- Closes a viewing slot in a painted steel machine door, from outside, so that people can look in but not reach in.
- Datum: the slot's centre. The slot is 626 mm long and 76 mm high over its round ends.
- Behind the steel there is room for small nuts all round the slot.
- Around it the door's face is free for 450 mm to either side and 220 mm up.
- A hand may press on the middle with 100 N.
- The workshop temperature can change by 30 °C.
- 40 a year.

A see-through guard over a 76 mm gap does not need much thickness. In 3 mm acrylic, a 76 mm wide strip under 100 N sees 1.9 N m, or 17 MPa. Acrylic breaks at around 70.

The pane repeats the slot's shape, 32 mm larger all round: 690 × 140 mm. The rim rests on steel everywhere, and round ends leave no corners to chip.

Four screws hold it, one at each end and one above and below the middle, 16 mm inside the pane's edge and 16 mm outside the slot. Acrylic grows more than steel. Over the 658 mm between the end screws and 30 °C the difference is about 1.1 mm. Holes of 5.5 mm for M4 screws leave 0.75 mm of play at each end, which takes it up without cracking.

It is laser cut from cast sheet, outline and holes in one go.

CAD program (build123d, mm):

```python
"""Slot pane."""

from build123d import *

BOTH = (-1, 1)
CUT = Mode.SUBTRACT
PANE = 3
CLEARANCE = {3: 3.4, 4: 4.5, 5: 5.5, 6: 6.6, 8: 9, 10: 11}
SLOT_LENGTH = 626
SLOT_HEIGHT = 76
SLOT_LAP = 32


def level(points, z):
    return [(x, y, z) for x, y in points]


SLOT_POINTS = [(s * (SLOT_LENGTH + SLOT_LAP) / 2, 0) for s in BOTH] + [(0, s * (SLOT_HEIGHT + SLOT_LAP) / 2) for s in BOTH]


def boss(d, z0, z1, at=((0, 0),), mode=Mode.ADD):
    with Locations(*level(at, (z0 + z1) / 2)):
        Cylinder(d / 2, abs(z1 - z0), mode=mode)


with BuildPart() as part:
    with BuildSketch():
        SlotOverall(SLOT_LENGTH + 2 * SLOT_LAP, SLOT_HEIGHT + 2 * SLOT_LAP)
    extrude(amount=PANE)
    boss(CLEARANCE[5], 0, PANE, SLOT_POINTS, CUT)

result = part.part
```
